Cover the teeth in one jaw of an outdoor 600 V piercing connector, and seal the cables where they are pierced. The teeth must stay covered wherever no cable presses.

Datum: centre of the jaw's face, 31 x 48 mm, cables along x at y ±16.5. Cradles under the cables have 6.3 mm radius and are 6 mm deep. Two blades, 2.5 mm thick and 43 mm long, stand at x ±10.5. At each cable their points cover 10 mm and rise 2.0 to 2.3 mm above the face. Between the cables their edge lies 1 mm below the face, in grooves 2.7 mm wide. The teeth are greased.

Leave x ±7.2 open out to y ±19 for the bolt's insulation, and put nothing above the face in that strip further out.

An identical seal faces this one, turned over about y. The faces close from 25 to 4.7 mm apart. Cables measure 6 to 19.5 mm and reach 90 °C. No fasteners. We use 400,000 a year.

EPDM stands weather and 90 °C, and is soft enough for the teeth to pierce under a cable. Mineral oil swells it, so the grease on the teeth must be silicone. The seal is moulded in one piece and stretched over the blades. Its slits are 1.8 mm wide for 2.5 mm blades, so they grip. Two ribs, 3.1 mm wide, squeeze into the 2.7 mm grooves between the cables.

Over the points the slits end under a 0.6 mm skin, and the bed's bottom is 2.6 mm above the face. The slits so end 2.1 to 2.5 mm above the face, just clear of the points. With the bottom at 2.4 mm and a 0.8 mm skin they would end at 1.7 to 2.1 mm, and the points would press 0.2 to 0.3 mm into the skin even where no cable lies, and might work through it. To clear the points under a 0.8 mm skin, the bed would have to rise to 2.8 mm and would pinch the largest cable: the open beds would stand 25 - 2 × 2.8 = 19.4 mm apart, for a cable of 19.5 mm. At 2.6 mm they stand 25 - 2 × 2.6 = 19.8 mm apart. Each cable lies in a bed of 12.5 mm radius, with lips 3.8 mm above the face that close round the puncture.

A 6 mm cable could wander in so wide a bed. Horns 5.9 mm high on the inner side lead it to the middle. They are staggered along x, so those of the facing seal pass beside them.

A window of 14.6 x 39 mm clears the bolt's insulation. The bars that close its ends lie in the cradles, below the face.

The part in CadQuery (millimetres):

```python
"""Seal. The jaw's face is z = 0 and z runs down into the jaw, so heights above the face are negative."""

import cadquery as cq

CHANNEL_Y = 16.5
CRADLE_R, CRADLE_DEPTH = 6.3, 6
BLADE_T, BLADE_X = 2.5, 10.5
TEETH = 4
TOOTH_PITCH = 2.5
BLADE_Y = CHANNEL_Y + TEETH * TOOTH_PITCH / 2
SEAL_X, SEAL_Y, SEAL_T = 14.4, 23.3, 2
SEAL_BED_R, SEAL_BED_Z, SEAL_SKIN = 12.5, -2.6, 0.6  # the cable's bed, and a skin that just clears the teeth's points
SEAL_LIP_Y, SEAL_LIP_Z = 5.8, -3.8  # to each side of it
HORN_Y, HORN_Z, HORN_W = 7, -5.9, 3.4  # horns lead a small cable into the bed
SEAL_WINDOW = (14.6, 39)
SEAL_RIB, SEAL_RIB_W, SEAL_NIP = 0.9, 3.1, 0.7  # the nip is what a slit is smaller than its blade
SEAL_SLIT = BLADE_T - SEAL_NIP


def mirrored(half):
    """A whole outline from its right half."""
    return half + [(-u, v) for u, v in reversed(half)]


def cradles():
    """The two cable cradles in a jaw's face, along x."""
    z = CRADLE_DEPTH - CRADLE_R
    return (
        cq.Workplane("YZ")
        .pushPoints([(-CHANNEL_Y, z), (CHANNEL_Y, z)])
        .circle(CRADLE_R)
        .extrude(SEAL_X, both=True)
    )


def beds(radius):
    """Cylinders about the axes of the seal's two beds, along x."""
    z = SEAL_BED_Z - SEAL_BED_R
    return (
        cq.Workplane("YZ")
        .pushPoints([(-CHANNEL_Y, z), (CHANNEL_Y, z)])
        .circle(radius)
        .extrude(SEAL_X, both=True)
    )


tooth_rooms = (
    cq.Workplane("YZ")
    .rarray(2 * CHANNEL_Y, 1, 2, 1)
    .rect(TEETH * TOOTH_PITCH - SEAL_NIP, CRADLE_DEPTH)
    .extrude(SEAL_SLIT / 2, both=True)
    .cut(beds(SEAL_BED_R + SEAL_SKIN))
)

# the cradles are filled from the face down; what their circles cover above it (z < 0) is cut away
below = cq.Workplane("XY").rect(4 * SEAL_X, 4 * SEAL_Y).extrude(-2 * CRADLE_R)
base = (
    cq.Workplane("YZ")
    .polyline(mirrored([
        (HORN_Y + 1.5, -SEAL_T), (CHANNEL_Y - SEAL_LIP_Y, SEAL_LIP_Z), (CHANNEL_Y + SEAL_LIP_Y + 0.5, SEAL_LIP_Z), (SEAL_Y, 0),
    ]))
    .close()
    .extrude(SEAL_X, both=True)
)
seal = base.union(cradles().cut(below))

# the horns are staggered, so that those of the two seals pass each other
for x in (-SEAL_X, SEAL_WINDOW[0] / 2):
    horn = (
        cq.Workplane("YZ", origin=(x, 0, 0))
        .polyline([(HORN_Y - 1.5, 0), (HORN_Y, HORN_Z), (CHANNEL_Y, HORN_Z), (CHANNEL_Y, 0)])
        .close()
        .extrude(HORN_W)
    )
    seal = seal.union(horn).union(horn.mirror("XZ"))
seal = seal.cut(beds(SEAL_BED_R))

# window, bridged at each end by a bar that lies below the face
window = cq.Workplane("XY").rect(*SEAL_WINDOW).extrude(CRADLE_R).edges("|Z").fillet(1.5)
seal = seal.cut(window)
seal = seal.cut(cq.Workplane("XY").rect(SEAL_WINDOW[0], 2 * SEAL_Y).extrude(HORN_Z))

# two ribs are squeezed into the grooves over the blades' bridges
ribs = (
    cq.Workplane("XY")
    .rarray(2 * BLADE_X, 1, 2, 1)
    .rect(SEAL_RIB_W, 2 * CHANNEL_Y)
    .extrude(SEAL_RIB)
)
seal = seal.union(ribs)

# slits grip the blades, and end under the skin at the teeth
slits = (
    cq.Workplane("XY", origin=(0, 0, SEAL_RIB))
    .rarray(2 * BLADE_X, 1, 2, 1)
    .rect(SEAL_SLIT, 2 * BLADE_Y - SEAL_NIP)
    .extrude(CRADLE_R)
)
seal = seal.cut(slits)
for x in (-BLADE_X, BLADE_X):
    seal = seal.cut(tooth_rooms.translate((x, 0, 0)))

result = seal
```
